An aluminium frame is screwed to polyethylene hulls. Its crossbars are hollow and would be crushed by their own screws, and the plastic would creep. A small part at each of twelve screws has to prevent both: 3,600 a year.

- Below: the head of a brass insert, 14 mm across, flush with the deck, with an M6 thread.
- Above: a crossbar 12 mm high with 4 mm walls. Its bottom wall has a 14 mm hole; its top wall takes the screw's head.
- The bar's underside must stand 2 mm above the deck.
- Each screw is tightened to 5 N m, about 4.2 kN.
- Threads may lie 1 mm off the bar's holes.
- Rain and river water, so bare aluminium must not touch brass.

The part is a plain sleeve that carries the screw's force from the insert's head to the underside of the bar's top wall. Its length follows: 2 mm of gap, 4 of bottom wall and 4 of hollow make 10.

At 13.8 mm outside it slips through the bar's hole with 0.2 mm to spare. The bore is 8 mm, which lets an M6 screw stand 1 mm off centre. After the outer chamfers of 0.4 mm each end face still has 82 mm², so 4.2 kN gives 51 MPa, easy for 6061-T6. With the thread 1 mm off, the lower end reaches 0.5 mm past the insert's head. 78 mm² still stand on brass, at 54 MPa, and the soft plastic beside it carries next to nothing.

It is turned from bar and hard anodised. The oxide separates the aluminium from the brass. Both ends are alike, so it cannot be put in upside down.

The model, in CadQuery:

```python
"""Frame bush. The screw's hard stop, alike at both ends. It stands on the insert's head, and its oxide keeps the bar off the brass."""

import cadquery as cq

DECK = 160  # the level on which the frame stands
LEAD_IN = 0.4  # chamfer on the outer edge of each end
BAR_H = 12
BAR_WALL = 4
FRAME_HOLE = 8  # in bars and frame bushes: every screw starts in its insert, however the hull has shrunk or grown
BUSH_D = 13.8
STAND_OFF = 2
BAR_Z = DECK + STAND_OFF
BAR_TOP = BAR_Z + BAR_H
BUSH_H = BAR_TOP - BAR_WALL - DECK

bush = (
    cq.Workplane("XY")
    .circle(BUSH_D / 2)
    .extrude(BUSH_H)
    .edges("%CIRCLE")
    .chamfer(LEAD_IN)
    .faces(">Z")
    .workplane()
    .hole(FRAME_HOLE)
)

result = bush
```
